- A key on each side of a pipette's face; pressing either makes the motor shed the tips.
- Two per pipette, 6,000 a year.
- Datum: the front of the circuit board is y = 0, with y negative toward the user; x is measured from the handle's centreline. Key centres lie at x = ±11.5 mm.
- Shell opening: oval, 7.4 × 12.2 mm at the face, the long way up the handle, widening inward by 0.6° a side. Its inner rim ends at y = −2.2.
- Shell's outer face: about y = −7.1 at x = 8, −6.4 at x = 11.5 and −3.8 at x = 15. At y = −2 its side is about 16 mm from the centreline, with a 2 mm wall.
- Switch under each centre: body 2.8 × 4.2 mm, up to y = −1.3; plunger up to y = −1.9. It takes 2 N, travels 0.3 mm and returns the key.
- Wiped with 70% ethanol.

One shape serves both sides. It is symmetrical about its mid-height, so the right key turned half round becomes the left one, and 6,000 a year come from a single PC-ABS mould.

The key is a hollow cap with walls of about 1.2 mm. The hollow lets its rim pass round the switch body, while a 1.8 mm stem in the middle meets the plunger at y = −1.9. The sides have the same 0.6° draft as the opening, which keeps the gap at 0.15 mm all the way in.

The crown is part of a 9 mm radius cylinder. It follows the shell's shoulder and stands about half a millimetre proud, so a finger finds it.

A flange 0.9 mm wide and 1 mm thick keeps the key from falling out, with 0.2 mm of float under the shell's rim. It runs round the inner side only: on the outer side it would reach x = 16 mm, right through the shell's wall.

The model, in build123d:

```python
"""Eject key. Its crown follows the shoulder of the shell.

Drawn as the right key, with x = 0 and z = 0 at its own centre, 11.5 mm from the handle's centreline; y = 0 is the board's front.
The left key is the same piece, turned half round about y."""

import math
from build123d import *

DRAFT = 0.6
FACE_Y = -7.7
SEAT_Y = -2
EJECT_KEY = (3.5, 5.9)
SWITCH_H = 1.9


def facing(y):
    """The plane for outlines seen from the front; its normal points at the user."""
    return Plane.XZ.offset(-y)


def post(x, z, d, y0, y1, draft=DRAFT):
    """A round post or core pin along y, d across at y0 and widening toward y1."""
    length = abs(y1 - y0)
    plane = Plane((x, y0, z), x_dir=(1, 0, 0), z_dir=(0, y1 - y0, 0))
    if not draft:
        return Solid.make_cylinder(d / 2, length, plane)
    return Solid.make_cone(d / 2, d / 2 + length * math.tan(math.radians(draft)), length, plane)


def brick(x, y, z):
    """A box between two values on each axis."""
    return Solid.make_box(*(abs(b - a) for a, b in (x, y, z)), Plane((min(x), min(y), min(z))))


def oval(radii, x, z, grow=0):
    return Pos(x, z) * Face(Wire.make_ellipse(radii[0] + grow, radii[1] + grow))


def slab(face, y0, y1):
    """An outline of the face, drawn out from y0 to y1."""
    return Solid.extrude(facing(y0) * face, (0, y1 - y0, 0))


def drafted(shape, y0, y1, draft=1):
    """The same with draft: shape(grow) has its size at y0 and widens toward y1."""
    return Solid.make_loft([facing(y) * shape(grow).outer_wire() for y, grow in ((y0, 0), (y1, abs(y1 - y0) * math.tan(math.radians(draft))))], ruled=True)


radii = EJECT_KEY
crown = Solid.make_cylinder(9, 20, Plane((-3.3, 1.5, -10)))
flange_to = 0.3

with BuildPart() as cap:
    add(drafted(lambda grow: oval(radii, 0, 0, grow), FACE_Y - 3, SEAT_Y + 1, DRAFT) & crown)
    add(slab(oval(radii, 0, 0, 1), SEAT_Y, SEAT_Y + 1) & brick((-9, flange_to), (SEAT_Y, 0), (-9, 9)))
    add(drafted(lambda grow: oval(radii, 0, 0, grow - 1.2), FACE_Y - 3, SEAT_Y + 1) & crown.moved(Pos(0, 1.6)), mode=Mode.SUBTRACT)
    add(post(0, 0, 1.8, -SWITCH_H, FACE_Y - 3) & crown)

result = cap.part
```
